- A moving bridge between two neighbouring fixed contacts of a tap changer, switched only with the power off.
- Datum: the tap changer's axis, and the bridge's middle plane as z = 0.
- Fixed contacts: upright rounds of 12 mm, on a 68 mm radius, 17° apart, from z = -8 to 10. The bridge must pass from one gap to the next with little effort and settle by itself.
- It moves with a rotor post, 31 mm long radially and 16 mm wide, that stands inside it. It needs 2 mm of travel inward and 1 mm outward on that post.
- A sprung plunger in the post pushes it outward with about 16 N. The plunger ends in a nib, 2.8 mm thick and 2 mm long, which must also hold the bridge at its height.
- The rotor's plate lies at z = -7.
- 10.5 A continuous, 262 A for 2 s, in oil up to 100 °C.
- Yearly need: 1,800.

A ring can roll over the contacts, and it wedges itself between two of them with one line of contact on each. It is turned from copper tube and silver plated, so that its narrow contact lines conduct well in hot oil.

The outside diameter of 40 mm sets how hard the tap is to turn. The ring meets a contact at asin(10.05/26) = 23° and moves inward by 1.3 mm to pass it. A 20 mm ring would meet it at 39°. The 36 mm bore leaves room for the post and the ring's travel.

A groove inside, 3 mm wide and 0.8 mm deep, takes the 2.8 mm nib. It keeps the ring at its height while letting it roll, so no other guide is needed. The ring is 12 mm high and clears the rotor's plate by 1 mm.

At the groove, about 21 mm² of copper is left (12 × 2 − 3 × 0.8, less the chamfers). One side alone would carry 0.5 A/mm², or 12 A/mm² in a short circuit.

The model, in build123d:

```python
"""Contact ring, drawn about its own axis, which lies 43.3 mm from the tap changer's when the ring rests between two contacts."""

from build123d import *

ROLLER_D, ROLLER_T, ROLLER_H, ROLLER_GROOVE, ROLLER_GROOVE_W = 40, 2, 12, 0.8, 3  # contact rings; they climb a contact at 23 degrees
ROLLER_BORE = ROLLER_D - 2 * ROLLER_T
EDGE = 0.5


def outline(points, plane=Plane.XY):
    """A face through (u, v) corners; a third number rounds that corner, or chamfers it if negative."""
    with BuildSketch() as sketch:
        turn = sum(a[0] * b[1] - b[0] * a[1] for a, b in zip(points, [*points[1:], points[0]]))
        Polygon(*[p[:2] for p in (points if turn > 0 else points[::-1])], align=None)
        for u, v, size in (p for p in points if len(p) == 3):
            (fillet if size > 0 else chamfer)(sketch.vertices().sort_by_distance((u, v, 0))[0], abs(size))
    return plane * sketch.sketch.face()


def half_section(points):
    """The (r, z) section of a round piece."""
    return outline(points, Plane.XZ)


def round_piece(section):
    with BuildPart() as part:
        revolve(half_section(section), Axis.Z)
    return part.part


r, bore, half, root, groove = ROLLER_D / 2, ROLLER_BORE / 2, ROLLER_H / 2, ROLLER_BORE / 2 + ROLLER_GROOVE, ROLLER_GROOVE_W / 2

result = round_piece([(bore, -half), (r, -half, -EDGE), (r, half, -EDGE), (bore, half), (bore, groove), (root, groove), (root, -groove), (bore, -groove)])
```
